- Stationary magnet core of a small exciter that feeds a generator's rotating field.
- Eight poles point inward at an armature 220 in diameter and 60 long, with a running gap of 1.
- Outside, it seats in a turned bore of 360.1 in the end shield. Four M6 screws on a circle of 336 pass through it into the shield.
- Each pole carries a coil with its insulation, 28 high radially and 22 thick at each side. The coils are needle-wound in place, so the needle must get in between the poles.
- Warm, dusty air; varnished together with its coils.
- 200 cores a year.

Eight identical poles would be slow to mill from solid. I stack stamped laminations of 0.65 mm M800-65A, about 90 a core and 18,000 a year, press them and weld them along the back. The welds are then ground flush, because the shield's bore leaves only 0.05 all round.

The outside is 360, a slide fit in the shield, and the bore of 222 leaves the 1 mm gap. Each pole is 42 wide and ends in a shoe 66 wide, which spreads the flux and keeps the coil on. Between shoe and yoke there are 28 for the coil. Neighbouring shoes stand about 20 apart at the bore, which lets the needle through.

The yoke's inside is an octagon, so every coil has a flat seat. At its corners the yoke is still 20 thick. It carries half a pole's flux there, so it is loaded about like the 42 mm pole.

The four 6.6 screw holes lie behind poles, where the yoke is 32 thick.

The model, in build123d:

```python
"""Exciter field core."""

import math
from build123d import *

CLEAR = {4: 4.5, 5: 5.5, 6: 6.6, 8: 9, 10: 11, 12: 13.5, 16: 17.5}
EXCITER_L = 60
EXCITER_OD = 360
EXCITER_BORE = 222
EXCITER_POLES, EXCITER_POLE_W, EXCITER_SHOE_W, EXCITER_COIL_R, EXCITER_CIRCLE = 8, 42, 66, (120, 148), 336
PLANES = {"X": Plane.YZ, "Y": Plane.XZ, "Z": Plane.XY}
RIGHT, FAR, UP = Vector(1, 0, 0), Vector(0, 1, 0), Vector(0, 0, 1)
WAYS = {"X": RIGHT, "Y": FAR, "Z": UP}
CUT = Mode.SUBTRACT
CENTRE = [(0, 0)]


def polar(radius, angle):
    return radius * math.cos(math.radians(angle)), radius * math.sin(math.radians(angle))


def bolt_circle(d, count, start=None, centre=(0, 0)):
    """Evenly spaced places, astride the centre lines unless a start angle is given."""
    first = 180 / count if start is None else start
    return [(centre[0] + u, centre[1] + v) for u, v in (polar(d / 2, first + 360 * k / count) for k in range(count))]


def rounded_path(points, radii, closed):
    """Lines through the points, with an arc of the given radius at each corner."""
    corners = []
    for k, (here, radius) in enumerate(zip(points, radii)):
        if not radius:
            corners.append((here,))
            continue
        back, ahead = (points[k - 1] - here).normalized(), (points[(k + 1) % len(points)] - here).normalized()
        half = math.acos(back.dot(ahead)) / 2
        crown = here + (back + ahead).normalized() * (radius / math.sin(half) - radius)
        corners.append((here + back * radius / math.tan(half), crown, here + ahead * radius / math.tan(half)))
    edges = []
    for corner, following in zip(corners, corners[1:] + [corners[0] if closed else corners[-1]]):
        if len(corner) == 3:
            edges.append(Edge.make_three_point_arc(*corner))
        if (following[0] - corner[-1]).length > 1e-6:
            edges.append(Edge.make_line(corner[-1], following[0]))
    return Wire(edges)


def outline(points):
    """A sketch with corners (u, v) or (u, v, radius)."""
    return Face(rounded_path([Vector(*p[:2]) for p in points], [p[2] if len(p) > 2 else 0 for p in points], True))


def symmetric(half):
    """The corners of one half, followed by their mirror image."""
    return [*half, *((-p[0], *p[1:]) for p in reversed(half))]


def disc(d, bore=0):
    return Face(Wire.make_circle(d / 2), [Wire.make_circle(bore / 2)] if bore else [])


def pattern(sketch, places):
    return [Pos(*place) * sketch for place in places]


def around(sketch, count, start=0):
    return [Rot(0, 0, start + 360 * k / count) * sketch for k in range(count)]


def pierced(sketch, holes):
    return Face(sketch.outer_wire(), [hole.outer_wire() for hole in holes])


def pad(axis, sketches, start, end, mode=Mode.ADD):
    """Extrudes one sketch or several along an axis, from start to end."""
    place = Pos(WAYS[axis] * start) * PLANES[axis].location
    faces = [place * sketch for sketch in (sketches if isinstance(sketches, list) else [sketches])]
    extrude(faces, amount=abs(end - start), dir=WAYS[axis] * math.copysign(1, end - start), mode=mode)


def pocket(axis, sketches, start, end):
    pad(axis, sketches, start, end, CUT)


def drill(axis, places, d, start, end):
    pocket(axis, pattern(disc(d), places), start, end)


shoe, yoke = EXCITER_COIL_R
pole = outline(symmetric([(EXCITER_SHOE_W / 2, shoe - 20), (EXCITER_SHOE_W / 2, shoe), (EXCITER_POLE_W / 2, shoe), (EXCITER_POLE_W / 2, yoke)]))
with BuildPart() as core:
    pad("X", pierced(disc(EXCITER_OD), [outline(bolt_circle(2 * yoke / math.cos(math.pi / EXCITER_POLES), EXCITER_POLES))]), 0, EXCITER_L)
    pad("X", around(pole, EXCITER_POLES), 0, EXCITER_L)
    drill("X", CENTRE, EXCITER_BORE, 0, EXCITER_L)
    drill("X", bolt_circle(EXCITER_CIRCLE, 4), CLEAR[6], 0, EXCITER_L)

result = core.part
```
